Where a servo's two lower case halves meet, dust and splashing water must stay out, both along the seam and where the lead passes. 3,000 servos a year. Origin: middle of the case in plan, x toward the lead; mm.

- Lead: three round cores of Ø1.2 side by side, leaving along x.
- Opening: 5.6 wide, 2.8 high, centred on the seal's mid-height, through an end wall from x 17.7 to 20.2. The seam crosses it, so closing the case clamps whatever lies in it.
- Seam: an eight-sided lip with rounded corners about x ±10.1. Its groove floor is 8.37 from those centres, with corners of radius 4.12, and the facing wall 9.02, with corners of radius 4.77. The space is 1.0 high.
- The seal must stay on the lip while the case is closed from below.
- The lead is pulled and bent in use. Outside there is room 8 wide and 5 long. Inside, the circuit board ends at x 16.5.
- Grease may reach the seal.

A separate ring and grommet would leave a joint just where the seam meets the lead, so both are moulded as one piece. NBR withstands the grease.

The ring is 0.8 mm round cord. In the 0.65 mm gap it is squeezed by 19%. Its inside is slightly smaller than the groove's floor, so it snaps on and stays while the case is closed.

The waist is 6.0 × 3.2 mm in the 5.6 × 2.8 mm opening. Closing the case presses it onto the lead, which lies in a 3.6 × 1.2 mm slot.

A flange 1.0 mm thick and 4.0 mm high inside the wall, and a larger boot outside, stop the piece from being pulled either way. The boot is 6.8 mm wide and 3.4 mm long, and tapers by 8° so that the lead bends gradually.

The mould parts along lead and ring, round a loose core for the slot.

The model, in CadQuery:

```python
"""Grommet. Moulded in one with the closed gasket of the lower seam, which snaps into the lip's groove"""

import math
import cadquery as cq

LENGTH = 40.4
SHAFT_X = 10.1
ROOM = 8.6  # half width of the eight-sided room in both covers
SPIGOT, BAY = ROOM - 0.08, 7.6  # half widths of the middle case's spigots and of its inside
ROOM_CORNER = 4.25  # a room's corner radius is its half width less this
CORD = 0.8
LOWER_REBATE_W = 0.5
LIP_GROOVE = 0.15
CORE_D = 1.2
GROMMET_SQUEEZE = 0.4  # the closed case presses the waist onto the lead
GROMMET_W, GROMMET_H, GROMMET_R, GROMMET_FLANGE, BOOT_L = 5.6, 2.8, 1.2, 0.6, 3.4


def room_corners(half):
    """The eight corners of a room whose ends wrap the output gear and the motor."""
    short = half * math.tan(math.radians(22.5))
    right = [(SHAFT_X + short, -half), (SHAFT_X + half, -short), (SHAFT_X + half, short), (SHAFT_X + short, half)]
    return right + [(-x, -y) for x, y in right]


def room(half):
    outline = cq.Wire.makePolygon([cq.Vector(x, y, 0) for x, y in room_corners(half)], close=True)
    return outline.fillet2D(half - ROOM_CORNER, outline.Vertices())


def seal_ring(half):
    """A closed ring of round cord as it is moulded, before it is stretched onto the lip."""
    path = room(half)
    start = cq.Plane(origin=path.positionAt(0), normal=path.tangentAt(0))
    return cq.Workplane(start).circle(CORD / 2).sweep(cq.Workplane(obj=path))


def grommet_outside():
    """Along x from the case's end face: a flange inside, the waist in the wall, and a tapered boot outside."""
    wall = LENGTH / 2 - SHAFT_X - BAY
    waist = (
        cq.Workplane("YZ")
        .rect(GROMMET_W + GROMMET_SQUEEZE, GROMMET_H + GROMMET_SQUEEZE)
        .extrude(-wall)
    )
    flange = (
        cq.Workplane("YZ")
        .workplane(offset=-wall)
        .rect(GROMMET_W + GROMMET_SQUEEZE, GROMMET_H + 2 * GROMMET_FLANGE)
        .extrude(-1.0)
    )
    boot_profile = (
        cq.Sketch()
        .rect(GROMMET_W + 2 * GROMMET_FLANGE, GROMMET_H + 2 * GROMMET_FLANGE)
        .vertices()
        .fillet(GROMMET_R)
    )
    boot = cq.Workplane("YZ").placeSketch(boot_profile).extrude(BOOT_L, taper=8)
    return waist.union(flange).union(boot)


ring = seal_ring(SPIGOT + (LOWER_REBATE_W - LIP_GROOVE) / 2).translate((-LENGTH / 2, 0, 0))
core = cq.Workplane("YZ").slot2D(3 * CORE_D, CORE_D).extrude(2 * BOOT_L, both=True)

result = grommet_outside().union(ring).cut(core)
```
